We need the spacer that sits between fork and bearing in each wheel, 240 a year. It goes on a fixed 15 mm axle. Measured from the face of the aluminium fork, a 6902 bearing begins at 4 mm; its inner ring is 15 by 19.2 mm. The axle's M12 × 1.25 nut clamps fork, spacer and inner ring together with 25 N m, or 40 if somebody overdoes it. Even then, keep the pressure on the fork under 80 MPa. The fork's eye lies wholly inside the axle's 15 mm outline.

The wheel's lid turns around the spacer. It has a 24 mm bore, from 2 mm off the fork up to the bearing. Nothing may rub on it or on the bearing's outer ring and seal. The robot works indoors, on dusty and mopped floors.

The two ends want different diameters. At the bearing I may touch only the 19.2 mm inner ring, so the neck is 19 mm. A plain 19 mm ring has only 104 mm² of face, though. At 40 N m the nut pulls 40 / (0.2 × 0.012) = 16.7 kN, which would put 160 MPa on the fork.

So the fork end gets a flange 23 mm across and 2.5 thick. With the 15.1 mm bore it bears on 236 mm²: 71 MPa at 40 N m and 44 at the normal 25. It clears the lid's bore by 0.5 mm all round, and ends 1.5 mm short of the bearing. The total length is 4 mm.

The neck itself carries the 160 MPa, which C45 steel takes. The collar is turned from bar, tumbled to take off burrs and blackened against damp.

The part in FreeCAD (millimetres):

```python
"""Axle collar. The nut clamps the lid's bearing through it. It bears on 236 mm2 of the fork: 44 MPa at 25 N m, 71 at 40"""

import FreeCAD as App
import Part
from FreeCAD import Vector

LID_OUT = -21
THRUST_D, THRUST_T, THRUST_NECK, THRUST_BORE = 23, 2.5, 19, 15.1  # collar between fork and bearing
FORK_OUT = -25


def half_section(points):
    """A turned piece's outline, from (radius, z)."""
    corners = [Vector(r, 0, z) for r, z in points]
    return Part.Face(Part.makePolygon(corners + corners[:1]))


THRUST_OUTSIDE = [(THRUST_D / 2, 0), (THRUST_D / 2, THRUST_T), (THRUST_NECK / 2, THRUST_T), (THRUST_NECK / 2, LID_OUT - FORK_OUT)]

section = half_section([(THRUST_BORE / 2, 0), *THRUST_OUTSIDE, (THRUST_BORE / 2, LID_OUT - FORK_OUT)])
collar = section.revolve(Vector(0, 0, 0), Vector(0, 0, 1), 360)

result = collar
Part.show(result)
```
